- Lengthens a manipulator's upright shaft down to its tilting suction head.
- Datum: the shaft's axis and the underside of the upper plate, a steel disc of 202 mm diameter.
- The lower plate, 152 mm square, has its upper face 273.7 mm below.
- Upper plate: four M10 screws on a 116 mm circle, one toward each side of the square. Lower plate: four M12 screws, 40 mm from both centre lines. Their ends stand up to 1.5 mm into the space between the plates.
- Loads: 3.3 kN hanging, and up to 1,100 N m from the tilt drive.
- Both plates are S355 and stay joined to this part for good.
- Spray, stone dust, knocks from slabs.
- 30 a year.

Both screw patterns must fit inside the part, or their ends would meet its walls. The M10 screws reach 63 mm from the axis. A 140 mm square tube with a 3 mm wall is 67 mm from axis to inner face, so they clear it by 4 mm.

Outside, 140 mm leaves a 6 mm ledge on the lower plate for the weld.

With that width a thin wall is enough. The section modulus is about 73,000 mm³, so 1,100 N m gives 15 MPa, and the hanging load adds 2 MPa.

The tube is S355, which welds to both plates. It is sawn square at 273.7 mm, with no holes or other machining, and powder-coated after welding.

CAD program (build123d, mm):

```python
"""Extension tube, drawn lying down: x runs down the shaft's axis from the underside of the upper plate, at x = 0."""

from build123d import *

T13 = 12.7
T16 = 15.88
TILT_DROP = 1566
SHAFT_FOOT = -990
EXTENSION_W = 140
EXTENSION_WALL = 3
YOKE_H = 261
YOKE_TOP = YOKE_H + T16 - TILT_DROP
EXTENSION_TOP, EXTENSION_LOW = SHAFT_FOOT - T13, YOKE_TOP + T13
w = EXTENSION_W
h = EXTENSION_W
wall = EXTENSION_WALL
start = 0
end = EXTENSION_TOP - EXTENSION_LOW
mitres = (0, 0)

with BuildPart() as tube:
    with BuildSketch(Plane.YZ.offset(start - h)):
        RectangleRounded(w, h, 2 * wall)
        RectangleRounded(w - 2 * wall, h - 2 * wall, wall, mode=Mode.SUBTRACT)
    extrude(amount=end - start + 2 * h)
    split(bisect_by=Plane((start, 0, 0), z_dir=(1, 0, mitres[0])))
    split(bisect_by=Plane((end, 0, 0), z_dir=(-1, 0, mitres[1])))

result = tube.part
```
